- Function: hinge pin on which an outdoor fuse holder swings and is lifted out.
- Its ends lie in open slots, 12.6 mm wide, in two 3 mm steel cheeks: 54 mm apart inside, 60 mm outside.
- Between them it carries a brass casting with two hubs, bored 12 mm, from 13 to 26 mm on each side of the middle. It must stay fixed in this casting.
- Between the hubs a sheet-steel catch with 12.4 mm holes turns freely on it. A coil spring of 15 mm bore lies round it, between the catch's two sides.
- It is fitted last, from one side, through all of these.
- Load: about 5 kN, shared by both cheeks, when the holder drops on its stop.
- Rain and frost, no grease, 3,000 a year.

A pin that goes in last must slide through everything and still end up tight. So most of it is 11.95 mm across, and only a 10 mm knurled band, 12.05 mm, grips. The band sits in the hub on the side where the pin enters, so it doesn't have to pass through the catch or the far hub.

It is turned from free-cutting brass, which doesn't rust in the slots. At 64 mm it stands 2 mm out of each cheek, and 0.8 mm chamfers help it through the hubs and the catch as it is fitted.

Each end takes 2.5 kN in a drop, about 2.5 mm outside the hub. That is 6 N·m on a section modulus of 157 mm³, or 40 MPa, with 70 MPa of bearing pressure in the 3 mm cheek. The 6 mm bore takes out a quarter of the brass, but only 6 % of the bending strength.

The part in build123d (millimetres):

```python
"""Trunnion. It slides through casting, catch and spring; only the knurled band is pressed in, into the hub where the pin enters."""

from build123d import *

BRACKET_W = 60
BRACKET_T = 3
TRUNNION_D, TRUNNION_BORE, TRUNNION_LENGTH, TRUNNION_CHAMFER = 12, 6, BRACKET_W + 4, 0.8
PLAIN_D, KNURL_D, KNURL = TRUNNION_D - 0.05, TRUNNION_D + 0.05, 10
HUB_LENGTH = BRACKET_W - 2 * BRACKET_T - 2
UP = (Align.CENTER, Align.CENTER, Align.MIN)

with BuildPart() as pin:
    Cylinder(PLAIN_D / 2, TRUNNION_LENGTH)
    chamfer(pin.edges().filter_by(GeomType.CIRCLE), TRUNNION_CHAMFER)
    with Locations((0, 0, -HUB_LENGTH / 2)):
        Cylinder(KNURL_D / 2, KNURL, align=UP)
    Hole(TRUNNION_BORE / 2)

result = pin.part
```
